This fitting joins the top of a drone's landing leg to the flat underside of the body. The datum is the point where the leg's axis meets that underside. The leg is a 20 mm tube with a thin wall, leaning outward by 21 degrees towards the ground, and it ends 6.6 mm short of the datum along its axis. Two upright M2.5 screws hold the fitting from below, 4.2 mm outboard of the datum and 15 mm to either side. The tube must come out with a hex key. Another leg stands 112 mm away on one side, so the key has to work from the other. A hard landing brings about 90 N along the tube and 90 N across it, pressing inboard. 600 are made a year.

The leg is gripped by a slit sleeve, which holds a thin tube evenly and releases it with two screws. The seat is 20.05 mm across and 20 mm deep, with a wall of 1.2 mm. Both pinch screws have their heads on the side away from the neighbouring leg.

A plain slit would leave the jaws tied to the solid top. A 2 mm cross cut above the lug frees them, so light screw torque closes them, and its 3 mm end holes avoid sharp corners. Above the cut the seat stays a closed ring.

The top face is milled 21 degrees off square to the sleeve and lies flat on the body. A flange reaches out to the two screws, whose heads seat square, 3 mm below the body. A 17 mm bore above the tube's end saves weight. The piece is milled from 6061-T6, since a few hundred a year do not pay for a die.

The model, in CadQuery:

```python
"""Mirrored strut socket. It is built with the heads of its pinch screws toward -y, then mirrored: they end toward +y, away from the neighbouring leg.
The origin is the datum; +z runs up the leg's axis, 21 degrees off plumb, and +x points outboard."""

import math
import cadquery as cq


def sin(degrees):
    return math.sin(math.radians(degrees))


def cos(degrees):
    return math.cos(math.radians(degrees))


def tan(degrees):
    return math.tan(math.radians(degrees))


def turned(x, y, degrees):
    return x * cos(degrees) - y * sin(degrees), x * sin(degrees) + y * cos(degrees)


THREAD, CLEAR, SPOT_D = 2.5, 2.7, 5  # M2.5 throughout: thread, clearance hole, spot face
SEAT_PLAY, LEAD_IN, SLIT = 0.05, 0.4, 1  # a tube's seat before it is pinched; the chamfer at the mouth of a seat or bore; the saw cut of a clamp
RELIEF, RELIEF_HOLE_D = 2, 3  # a socket's slit ends in a cross cut, so that its jaws spring freely; the cut ends in holes
BLEND, SMALL_BLEND = 5.2, 3.2  # inside corners of the milled fittings
PLATE = 2
BODY_TOP = 424
BODY_GAP = 40
BODY_FLOOR = BODY_TOP - PLATE - BODY_GAP
BODY_UNDER = BODY_FLOOR - PLATE
PINCH_HALF = 4
PINCH_LOW = 19.5
SAW_R = 12.5
SKID_X = 246
FOOT_D = 27
SKID_Z = FOOT_D / 2
STRUT_LEAN = 21
STRUT_D = 20
STRUT_START = 16
STRUT_LENGTH = 370
STRUT_REACH = (BODY_UNDER - SKID_Z) / cos(STRUT_LEAN)
STRUT_TOP_X = SKID_X - STRUT_REACH * sin(STRUT_LEAN)
CUP_R, CUP_MOUTH, CUP_FLANGE, CUP_FOOT = 11.25, -26.5, -7.5, 3  # the strut socket, from the body's underside
CUP_FLOOR = STRUT_START + STRUT_LENGTH - STRUT_REACH
CUP_CORE_D = 17  # lightens the socket above the strut's end
CUP_LUG, CUP_LUG_TOP, CUP_SCREWS, CUP_SAW = 17, -13.5, [(13.8, -23), (13.8, -17)], (20.5, -20.2)
CUP_RELIEF_END = (5, CUP_LUG_TOP + RELIEF / 2)
FLANGE_X, FLANGE_Y, FLANGE_EAR_R = 109.5, 15, 5


def cup_point(x, z):
    """A point given level and plumb from the top of a strut's axis, as seen along the strut."""
    return turned(x, z, -STRUT_LEAN)


EAR_X, EAR_Z = cup_point(FLANGE_X - STRUT_TOP_X, -CUP_FOOT)


def sleeve(bottom, height):
    """A clamp sleeve around its tube, with the pinch lug toward +x."""
    base = (0, 0, bottom)
    lug = (
        cq.Workplane("XY", origin=base)
        .box(CUP_LUG, 2 * PINCH_HALF, height, centered=(False, True, False))
        .edges("|Z and >X")
        .fillet(1)
    )
    return (
        cq.Workplane("XY", origin=base)
        .circle(CUP_R)
        .extrude(height)
        .union(lug)
        .edges("|Z")
        .filter(lambda e: e.Center().x < CUP_R)
        .fillet(BLEND)
    )


def cup_flange():
    height = -2 * CUP_FLANGE
    ears = (
        cq.Workplane("XY", origin=(EAR_X, 0, CUP_FLANGE))
        .slot2D(2 * FLANGE_Y + 2 * FLANGE_EAR_R, 2 * FLANGE_EAR_R, 90)
        .extrude(height)
    )
    return (
        sleeve(CUP_FLANGE, height)
        .union(ears)
        .edges("|Z")
        .filter(lambda e: e.Center().x < EAR_X + FLANGE_EAR_R + 0.1 and abs(e.Center().y) < CUP_R)
        .fillet(BLEND)
    )


def cup_side():
    rise = tan(STRUT_LEAN)
    edge = CUP_R + 1
    return (
        cq.Workplane("XZ")
        .moveTo(-edge, CUP_MOUTH)
        .lineTo(CUP_LUG, CUP_MOUTH)
        .lineTo(CUP_LUG, CUP_LUG_TOP)
        .lineTo(edge + SMALL_BLEND, CUP_LUG_TOP)
        .tangentArcPoint((-SMALL_BLEND, SMALL_BLEND))
        .lineTo(edge, -edge * rise)
        .lineTo(-edge, edge * rise)
        .close()
        .extrude(2 * FLANGE_Y, both=True)
    )


def cup_bore():
    """The flat-bottomed seat of the strut with its lead-in, and the core above it, to be subtracted."""
    seat_r = (STRUT_D + SEAT_PLAY) / 2
    core_r = CUP_CORE_D / 2
    return (
        cq.Workplane("XZ")
        .polyline([
            (0, CUP_MOUTH),
            (seat_r + LEAD_IN, CUP_MOUTH),
            (seat_r, CUP_MOUTH + LEAD_IN),
            (seat_r, CUP_FLOOR),
            (core_r, CUP_FLOOR),
            (core_r, -CUP_FLOOR),
            (0, -CUP_FLOOR),
        ])
        .close()
        .revolve(360, (0, 0), (0, 1))
    )


def pinch_holes(diameter, start, depth):
    """Holes of the pinch screws from y = start, toward -y if the depth is positive."""
    return (
        cq.Workplane("XZ", origin=(0, start, 0))
        .pushPoints(CUP_SCREWS)
        .circle(diameter / 2)
        .extrude(depth)
    )


def flange_holes(diameter, depth):
    """Holes of the strut socket's two screws from where they bear, up if the depth is positive."""
    plane = cq.Plane(
        origin=(EAR_X, 0, EAR_Z),
        xDir=(cos(STRUT_LEAN), 0, -sin(STRUT_LEAN)),
        normal=(sin(STRUT_LEAN), 0, cos(STRUT_LEAN)),
    )
    return (
        cq.Workplane(plane)
        .pushPoints([(0, FLANGE_Y), (0, -FLANGE_Y)])
        .circle(diameter / 2)
        .extrude(depth)
    )


def saw_cut():
    """What a slitting saw sweeps between two places of its centre."""
    x, stop = CUP_SAW
    start = CUP_MOUTH - SAW_R
    return (
        cq.Workplane("XZ", origin=(x, 0, (start + stop) / 2))
        .slot2D(stop - start + 2 * SAW_R, 2 * SAW_R, 90)
        .extrude(SLIT / 2, both=True)
    )


def make_strut_socket():
    cup = (
        sleeve(CUP_MOUTH, CUP_FLANGE - CUP_MOUTH)
        .union(cup_flange())
        .intersect(cup_side())
        .cut(cup_bore())
        .cut(flange_holes(CLEAR, 2 * CUP_FOOT))
        .cut(flange_holes(SPOT_D, -2 * CUP_FOOT))
    )

    # The slit of the lug, and the holes of its screws: spot face and clearance toward -y, thread toward +y.
    cup = (
        cup.cut(saw_cut())
        .cut(pinch_holes(THREAD, 0, -2 * PINCH_HALF))
        .cut(pinch_holes(CLEAR, 0, PINCH_HALF))
        .cut(pinch_holes(SPOT_D, -PINCH_HALF, 2 * PINCH_HALF))
    )

    # The cross cut above the pinch lug, from its end hole outward.
    x, z = CUP_RELIEF_END
    end_hole = cq.Workplane("XZ", origin=(x, 0, z)).circle(RELIEF_HOLE_D / 2).extrude(CUP_R, both=True)
    cross_cut = (
        cq.Workplane("XZ", origin=(x, 0, z))
        .rect(PINCH_LOW, RELIEF, centered=(False, True))
        .extrude(CUP_R, both=True)
    )
    return cup.cut(end_hole).cut(cross_cut)


result = make_strut_socket().mirror("XZ")
```
